At the end of each quadcopter arm, one housing has to carry the motor and shelter its speed controller. The datum is where the rotor's upright axis crosses the arm's level axis.

- Arm tube: 35 mm across, ending 45 mm from the datum, with a 3.1 mm hole below at 65.5 mm for a screw that stops it turning. The housing must come off the tube for repair.
- Motor: flat face 21 mm up, a 28 mm pilot 1.5 mm deep, four M4 threads on a 35 mm circle. Three leads, each 3 mm thick, come down 22.5 mm from the axis through a slit rubber bush, which needs a slot of 13 x 6.5 mm, and end in a plug of 22 x 8 mm.
- Controller: a round board, 62 mm across, with parts up to 18 mm high. Its underside lies 7.7 mm below the datum and gives its heat to a separate cover, held by three screws on a 55 mm circle. The board's wires, two of 3.5 mm and one of 2.5 mm, come through the arm tube; the plug on their far end, 18 x 8 mm, must pass from the housing into the tube.
- Load: 85 N upward and 3 N m about the rotor's axis.
- Little drag in the propeller's wash. 800 a year.

The pod is a motor mount, a tube clamp and a box in one. I mill it from a 6061 block, which keeps the motor's face square to the tube's bore; 800 a year don't justify a casting die.

The drum is 68 mm across and narrows to 56 mm at the motor. The hollow steps in with it, from 64.5 to 53.5 mm, so the side walls are light but at least 1.75 mm thick. The top is 3 mm, for the motor screws. Three bosses inside take the cover's M2.5 screws.

The sleeve grips 25 mm of tube. A level slit, 22 mm long, and two M2.5 screws close it. At its mouth the load makes only 85 N x 70 mm = 6 N m. An M3 set screw from below enters the tube's hole and stops it turning.

The motor's plug goes down through the 28 mm pilot hole. A 3.5 mm gap then lets the leads slide sideways into their own slot.

The part in build123d (millimetres):

```python
"""Pod."""

import math
from build123d import *

UP = (Align.CENTER, Align.CENTER, Align.MIN)
DOWN = (Align.CENTER, Align.CENTER, Align.MAX)
LEAD = 0.5  # lead-in of bores and spigots
CLEAR = {2.5: 2.9, 3: 3.4, 4: 4.5}
TUBE_D = 35
SLEEVE_D = 39
CLAMP_D = TUBE_D + 0.05
SLIT = 1.2
LOCATOR_SEAT, LOCATOR_FLANK = 21, 35  # a low pad under the sleeve gives the set screw its thread
POD_D, POD_TOP_D, POD_Z0, POD_KNEE, POD_Z1 = 68, 56, -9.5, 7, 21
POD_END, POD_STOP, POD_FILLET, POD_KNEE_R = -70, -45, 3, 4
BOARD_ROOM, POD_ROOM = 64.5, [(64, 7), (58.5, 13.5), (53.5, 18)]  # diameter and height of each step
POD_WAY_D, POD_WAY_Z = 20, 4.5
POD_EAR_L, POD_EAR_Y, POD_EAR_H, POD_SCREW_Y, POD_SLIT_L = 9, 26.5, 11, 23, 22
POD_EAR_X = POD_END + POD_EAR_L / 2
COVER_SPIGOT = 1
COVER_PCD = 55
BOSS_R = 5.5
BOSS_PCD = 59
COVER_HOLE_L = 11
PAD_GAP = 0.8
BOARD_T = 1.6
ESC_Z = POD_Z0 + COVER_SPIGOT + PAD_GAP
LEAD_R = 22.5
PHASE_SLOT = (13, 6.5)
PHASE_GAP = 3.5
MOTOR_PCD = 35
PILOT_D = 28


def half_section(points, axis="Z"):
    """A turned outline of (along, diameter) points, ready to revolve about that axis."""
    with BuildSketch(Plane.XZ) as sketch:
        Polygon(*[(d / 2, a) if axis == "Z" else (a, d / 2) for a, d in points], align=None)
    return sketch.sketch


def ring_of(diameter, count, start=0):
    return [(diameter / 2 * math.cos(a), diameter / 2 * math.sin(a)) for a in (math.radians(start + 360 * k / count) for k in range(count))]


def facing(origin, way):
    """A place whose z points that way."""
    return Plane(origin, z_dir=way).location


MOTOR_SCREWS = ring_of(MOTOR_PCD, 4, 45)
COVER_SCREWS = ring_of(COVER_PCD, 3)


def locator_pad():
    """The section of the pad under a sleeve; its flanks run out tangent."""
    flank, radius = math.radians(LOCATOR_FLANK), SLEEVE_D / 2
    half = [(radius * math.sin(flank), -radius * math.cos(flank)), ((radius - LOCATOR_SEAT * math.cos(flank)) / math.sin(flank), -LOCATOR_SEAT)]
    with BuildSketch() as section:
        Polygon(*[(-y, z) for y, z in half], *half[::-1], align=None)
    return section.sketch


def pod_room(diameter):
    """The hollow's outline, with the three bosses that the cover is screwed to."""
    with BuildSketch() as room:
        Circle(diameter / 2)
        with PolarLocations(BOSS_PCD / 2, 3):
            Circle(BOSS_R, mode=Mode.SUBTRACT)
        fillet([v for v in room.vertices() if abs(math.hypot(v.X, v.Y) - diameter / 2) < 0.01], 3.2)
    return room.sketch


def pod_ears():
    """The sleeve's section at the clamp."""
    with BuildSketch() as section:
        Circle(SLEEVE_D / 2)
        RectangleRounded(2 * POD_EAR_Y, POD_EAR_H, 1.2)
        fillet([v for v in section.vertices() if abs(math.hypot(v.X, v.Y) - SLEEVE_D / 2) < 0.01 and abs(v.Y) > 1], POD_FILLET)
        add(locator_pad())
    return section.sketch


flare = (POD_D - POD_TOP_D) / (POD_Z1 - POD_KNEE)
mouth = facing((POD_END, 0, 0), (-1, 0, 0))
with BuildPart() as pod:
    revolve(half_section([(-30, 0), (-30, POD_D), (POD_KNEE, POD_D), (POD_Z1 + 6, POD_TOP_D - 6 * flare), (POD_Z1 + 6, 0)]), Axis.Z)
    fillet(pod.edges().filter_by(GeomType.CIRCLE).sort_by(Axis.Z)[1], POD_KNEE_R)
    with Locations(mouth):
        Cylinder(SLEEVE_D / 2, -POD_END, align=DOWN)
    fillet(pod.edges().filter_by(GeomType.BSPLINE), POD_FILLET)
    split(bisect_by=Plane.XY.offset(POD_Z1), keep=Keep.BOTTOM)
    with BuildSketch(Plane.XZ):  # the sleeve's underside slopes up to the cover
        Polygon((POD_STOP - 12, -SLEEVE_D / 2 - 12), (POD_D, -SLEEVE_D / 2 - 12), (POD_D, POD_Z0), (POD_STOP + POD_Z0 + SLEEVE_D / 2, POD_Z0), align=None)
    extrude(amount=POD_D, both=True, mode=Mode.SUBTRACT)
    extrude(Plane.YZ.offset(POD_END) * pod_ears(), POD_EAR_L)
    with Locations(mouth):
        CounterSinkHole(CLAMP_D / 2, CLAMP_D / 2 + LEAD, POD_STOP - POD_END, 90)
    with Locations((POD_END, 0, 0)):
        Box(2 * POD_SLIT_L, POD_D, SLIT, mode=Mode.SUBTRACT)
    with Locations((POD_EAR_X, -POD_SCREW_Y), (POD_EAR_X, POD_SCREW_Y)):
        Cylinder(CLEAR[2.5] / 2, POD_EAR_H, align=UP, mode=Mode.SUBTRACT)
        Cylinder(1.25, POD_EAR_H, align=DOWN, mode=Mode.SUBTRACT)
    with Locations((POD_EAR_X, 0, -LOCATOR_SEAT)):  # a set screw keeps the pod from turning on the tube
        Cylinder(1.5, 5, align=UP, mode=Mode.SUBTRACT)
    with BuildSketch(Plane.XY.offset(POD_Z0)):
        Circle(BOARD_ROOM / 2)
    extrude(amount=ESC_Z + BOARD_T - POD_Z0, mode=Mode.SUBTRACT)
    for diameter, height in POD_ROOM:
        extrude(Pos(0, 0, POD_Z0) * pod_room(diameter), height - POD_Z0, mode=Mode.SUBTRACT)
    with Locations(facing((POD_STOP, 0, POD_WAY_Z), (1, 0, 0))):
        Cylinder(POD_WAY_D / 2, 22, align=UP, mode=Mode.SUBTRACT)
    with Locations(*[(x, y, POD_Z0) for x, y in COVER_SCREWS]):
        Cylinder(1.25, COVER_HOLE_L, align=UP, mode=Mode.SUBTRACT)
    with BuildSketch(Plane.XY.offset(POD_Z1)):
        Circle(PILOT_D / 2)
        with Locations(*MOTOR_SCREWS):
            Circle(CLEAR[4] / 2)
        with Locations((0, LEAD_R)):
            SlotOverall(*PHASE_SLOT)
            Rectangle(PHASE_GAP, LEAD_R, align=(Align.CENTER, Align.MAX))
    extrude(amount=POD_ROOM[2][1] - POD_Z1 - 1, mode=Mode.SUBTRACT)

result = pod.part
```
